Between a robot's elbow and wrist, 652 mm from face to face, runs the forearm, with five cables lying inside in a loose spiral about 120 mm across. At the rear it meets a ring with a Ø130 spigot 6 mm high, sixteen M10 threads on Ø208 and a Ø8 dowel on that circle. At the front, the wrist has a Ø120 spigot, also 6 mm high, and twelve M8 positions on Ø188. Six of those can be driven from the wrist; at the other six the wrist is in the driver's way. A Ø8 dowel sits on the same circle. Bending peaks at 3,300 N m and torque at 950 N m. A 50 kg tool hangs 1,160 mm ahead of the rear face, and its sag should stay near 0.1 mm. Hirers want two M6 fixing points on one side, and the front end carries an M10 calibration screw. 120 are made a year.

Sag decides the section. A Ø160 tube with a 10 mm wall in ductile iron lets the tool drop 0.10 mm; aluminium would give about 0.25. At the peak moment the stress is only 3,300,000 / 166,000 = 20 MPa.

A sand casting gives tube, flanges and bosses in one piece. The core swells under the two raised collars, so the wall stays even. Flanges and recesses are then turned, 3 mm of stock coming off.

The flanges are 25 mm thick, Ø236 at the rear and Ø212 in front. Their backs are turned down to necks of Ø182 and Ø172, which leaves room for the screw heads beside the tube. Six front holes are tapped for screws from the wrist. The other six are plain, and their screws go in from the tube's side. Two small bosses carry the M6 fixing points.

The model, in FreeCAD:

```python
"""Forearm tube."""

import math

import FreeCAD as App
import Part
from FreeCAD import Vector

STOCK = 3  # on the machined faces of castings
PITCH = {3: 0.5, 4: 0.7, 5: 0.8, 6: 1, 8: 1.25, 10: 1.5, 12: 1.75, 14: 2, 16: 2}
CLEAR = {3: 3.4, 4: 4.5, 5: 5.5, 6: 6.6, 8: 9, 10: 11, 12: 13.5, 14: 15.5, 16: 17.5}
DOWEL = 8
DOWEL_LENGTH = 20
LEAD_IN, EDGE_BREAK = 0.5, 0.5
OVERRUN = 1  # of the drills, clear of the faces
UP = Vector(0, 0, 1)
DOWN = Vector(0, 0, -1)
NEAR = Vector(0, -1, 0)


def spaced(count):
    """Evenly spaced angles, half a step off the axes."""
    return [180 / count + 360 * k / count for k in range(count)]


def circle(z, d, angles):
    """Points on a pitch circle about the tube's axis."""
    return [Vector(d / 2 * math.cos(math.radians(angle)), d / 2 * math.sin(math.radians(angle)), z) for angle in angles]


def outline(points):
    """A face through corners (r, z) or (r, z, radius); a radius is cut down to what its two sides leave it."""
    spots = [Vector(p[0], 0, p[1]) for p in points]
    sides = [b - a for a, b in zip(spots, spots[1:] + spots[:1])]
    turns = [sides[k - 1].getAngle(sides[k]) for k in range(len(spots))]
    reach = [p[2] * math.tan(turn / 2) if len(p) > 2 else 0 for p, turn in zip(points, turns)]
    room = [min(1, (side.Length - 0.2) / max(a + b, 1e-9)) for side, a, b in zip(sides, reach, reach[1:] + reach[:1])]
    ends, arcs = [], []
    for k, spot in enumerate(spots):
        back, on = Vector(sides[k - 1]).normalize(), Vector(sides[k]).normalize()
        t = max(0, reach[k] * min(room[k - 1], room[k]))
        a, b = spot - back * t, spot + on * t
        ends.append((a, b))
        if t > 0:
            chord = (a + b) * 0.5
            c = math.cos(turns[k] / 2)
            middle = chord + (spot - chord) * (c / (1 + c))
            arcs.append(Part.Arc(a, middle, b).toShape())
        else:
            arcs.append(None)
    edges = []
    for k, arc in enumerate(arcs):
        if arc:
            edges.append(arc)
        edges.append(Part.LineSegment(ends[k][1], ends[(k + 1) % len(ends)][0]).toShape())
    return Part.Face(Part.Wire(edges))


def spin(profile):
    """Revolves a profile (r, z) about the tube's axis."""
    return outline(profile).revolve(Vector(0, 0, 0), UP, 360)


def tapped(way, at, size, depth):
    """Threaded to the depth, with the drilled hole three pitches deeper."""
    pitch = PITCH[size]
    tools = []
    for p in at:
        thread = Part.makeCylinder(size / 2, depth + OVERRUN, p + way * OVERRUN, way * -1)
        drilled = Part.makeCylinder((size - pitch) / 2, depth + 3 * pitch, p, way * -1)
        tools.append(thread.fuse(drilled))
    return tools


def clearance(way, at, size, depth):
    return [Part.makeCylinder(CLEAR[size] / 2, depth + 2 * OVERRUN, p + way * OVERRUN, way * -1) for p in at]


def dowelled(way, at):
    depth = DOWEL_LENGTH / 2 + 1
    tools = []
    for p in at:
        top = p + way * OVERRUN
        hole = Part.makeCylinder(DOWEL / 2, depth + OVERRUN, top, way * -1)
        lead = Part.makeCone(DOWEL / 2 + LEAD_IN + OVERRUN, DOWEL / 2, LEAD_IN + OVERRUN, top, way * -1)
        tools.append(hole.fuse(lead))
    return tools


TUBE_LENGTH = 652
REAR_PCD = 208
FRONT_PCD = 188
REAR_REGISTER = 130
FRONT_REGISTER = 120
TUBE_R, TUBE_WALL, REAR_FLANGE, FRONT_FLANGE, FLANGE_T = 80, 10, 236, 212, 25
COLLARS, COLLAR_WIDTH, COLLAR_R = (150, 516), 22, 84
COLLAR_RAMP = 8  # the core swells under each collar, so that the wall stays even
TUBE_STUDS, STUD_TOP = (202, 473), TUBE_R + 9
TUBE_REAR_HOLES = clearance(UP, circle(FLANGE_T, REAR_PCD, spaced(16)), 10, FLANGE_T)
TURNED_ANGLES = [15, 45, 135, 225, 315, 345]  # the wrist is in the driver's way: these screws go in from the tube's side
OPEN_ANGLES = [angle for angle in spaced(12) if angle not in TURNED_ANGLES]
TUBE_FRONT_HOLES = clearance(DOWN, circle(TUBE_LENGTH - FLANGE_T, FRONT_PCD, TURNED_ANGLES), 8, FLANGE_T)
TUBE_DRILLED = [
    *tapped(UP, circle(TUBE_LENGTH, FRONT_PCD, OPEN_ANGLES), 8, 17),  # wrist holes
    *TUBE_FRONT_HOLES,
    *dowelled(DOWN, [Vector(REAR_PCD / 2, 0, 0)]),
    *dowelled(UP, [Vector(FRONT_PCD / 2, 0, TUBE_LENGTH)]),
    *tapped(NEAR, [Vector(0, -STUD_TOP, z) for z in TUBE_STUDS], 6, 10),  # accessory holes
]
TUBE_MARK = tapped(NEAR, [Vector(0, -FRONT_FLANGE / 2, TUBE_LENGTH - FLANGE_T / 2)], 10, 14)  # calibration hole
REAR_NECK_R, FRONT_NECK_R = 91, 86  # the flanges' backs are turned down to these


def forearm_room():
    r, rear, front = TUBE_R - TUBE_WALL, REAR_REGISTER / 2 - STOCK, FRONT_REGISTER / 2 - STOCK
    under = COLLAR_R - TUBE_WALL
    collars = [p for z in COLLARS for p in ((r, z, 8), (under, z + COLLAR_RAMP, 8), (under, z + COLLAR_WIDTH - COLLAR_RAMP, 8), (r, z + COLLAR_WIDTH, 8))]
    return spin([(0, -STOCK), (rear, -STOCK), (rear, 18, 8), (r + 6, 44, 20), *collars, (r, TUBE_LENGTH - 45, 20), (front, TUBE_LENGTH - 18, 8), (front, TUBE_LENGTH + STOCK), (0, TUBE_LENGTH + STOCK)])


def forearm_casting():
    rear, front, end = REAR_FLANGE / 2 + STOCK, FRONT_FLANGE / 2 + STOCK, TUBE_LENGTH + STOCK
    collars = [p for z in COLLARS for p in ((TUBE_R, z - 2), (COLLAR_R, z, 1.5), (COLLAR_R, z + COLLAR_WIDTH, 1.5), (TUBE_R, z + COLLAR_WIDTH + 2))]
    tube = spin([(0, -STOCK), (rear, -STOCK), (rear, FLANGE_T + STOCK), (TUBE_R + 8, FLANGE_T + STOCK + 1, 2.5), *collars, (TUBE_R, TUBE_LENGTH - FLANGE_T - STOCK, 5), (front, TUBE_LENGTH - FLANGE_T - STOCK), (front, end), (0, end)])
    studs = [Part.makeCone(10, 10 - 13 * math.tan(math.radians(5)), 13, Vector(0, -TUBE_R + 4, z), NEAR) for z in TUBE_STUDS]
    return tube.fuse(studs).removeSplitter().cut(forearm_room())


def turned_flange(r, neck):
    """From a flange's face over its rim and back to the cast neck, with every edge broken."""
    ledge = FLANGE_T + STOCK - EDGE_BREAK
    return [(r - 1, 0), (r, 1), (r, FLANGE_T - EDGE_BREAK), (r - EDGE_BREAK, FLANGE_T), (neck, FLANGE_T), (neck, ledge), (neck - 2, ledge + 2), (neck - 2, ledge + 8), (r, ledge + 8)]


r0, r1, r2, r3, end = REAR_REGISTER / 2, REAR_FLANGE / 2, FRONT_FLANGE / 2, FRONT_REGISTER / 2, TUBE_LENGTH
inside = [(r3 + 1, end), (r3, end - 1), (r3, end - 8), (0, end - 8), (0, 8), (r0, 8), (r0, 1), (r0 + 1, 0)]
outside = turned_flange(r1, REAR_NECK_R) + [(r, end - z) for r, z in reversed(turned_flange(r2, FRONT_NECK_R))]
tube = forearm_casting().common(spin(outside + inside)).removeSplitter()
tube = tube.cut(TUBE_DRILLED + TUBE_REAR_HOLES + TUBE_MARK)

result = tube
Part.show(result)
```
